A freezer door's magnetic gasket plugs into a strip let into the door's inner face. This is the strip for the vertical sides; 6,000 are needed a year. Datum: the gasket's centre line and the door's inner face.
- Gasket dart: neck 4.2 mm wide; barb 6 mm wide, with its shoulders 1.2 mm below the face; tip 4.8 mm below. It is pushed in by hand and must hold against 9 N a metre of magnet pull.
- Towards the door's middle, a 1 mm plastic liner lies flush with the face and ends 7.3 mm from the centre line.
- Towards the door's edge, a 0.6 mm steel skin lies flush and ends 13.5 mm from it.
- Foam is poured behind. It must not reach the dart or leak past either edge.
- At both ends it meets a like strip at a right angle. The centre lines of those strips are 1,521 mm apart.

One section runs the whole length, so it is extruded in PVC and sawn. Both ends are mitred at 45 degrees, giving 1,521 mm on the centre line, so the slot runs on round the corner.

The middle is a channel closed at the back, which keeps foam away from the dart. Its mouth is 4.6 mm wide, 0.2 mm a side over the neck, and each lip catches 0.7 mm of the barb. The floor lies 0.6 mm beyond the tip, so the dart can seat fully.

Two wings reach behind the neighbouring sheets: 7.7 mm behind the liner and 4.2 mm behind the skin. The foam presses against these laps from behind. Small steps fill the face up to 0.3 mm from each sheet's edge. Channel walls, lips and wings are 1.2 mm thick and the web to the outer wing 1.8 mm, near enough alike for the section to cool evenly.

The part in FreeCAD (millimetres):

```python
"""Retainer upright.

The gasket's centre line is x = 0 and the door's inner face is y = -12.
+x points to the door's edge, -y into the foam; z = 0 is the middle of the length.
"""

import FreeCAD as App
import Part
from FreeCAD import Vector

SEAL_LOW = 191
SEAL_HIGH = 1712
RETAINER_IN = 7
RETAINER_OUT = 17.7
RETAINER = [(-RETAINER_IN, -12), (-RETAINER_IN, -13), (-15, -13), (-15, -14.2), (-5.6, -14.2), (-5.6, -18.6), (5.6, -18.6), (5.6, -13.8),
            (RETAINER_OUT, -13.8), (RETAINER_OUT, -12.6), (13.2, -12.6), (13.2, -12)]
RETAINER_SLOT = [(2.3, -12), (2.3, -13.2), (4.4, -13.2), (4.4, -17.4)]  # the dart catches 0.7 behind each lip


def mirrored(half):
    return half + [(-u, v) for u, v in reversed(half)]


def prism(points, direction):
    return Part.Face(Part.makePolygon(points + points[:1])).extrude(direction)


length = SEAL_HIGH - SEAL_LOW
along = Vector(0, 0, 2 * length)

strip = prism([Vector(x, y, -length) for x, y in RETAINER], along)
strip = strip.cut(prism([Vector(x, y, -length) for x, y in mirrored(RETAINER_SLOT)], along))
mitres = [(-20, 20 - length / 2), (20, -20 - length / 2), (20, length / 2 + 20), (-20, length / 2 - 20)]
strip = strip.common(prism([Vector(x, -20, z) for x, z in mitres], Vector(0, 40, 0)))

result = strip.removeSplitter()
Part.show(result)
```
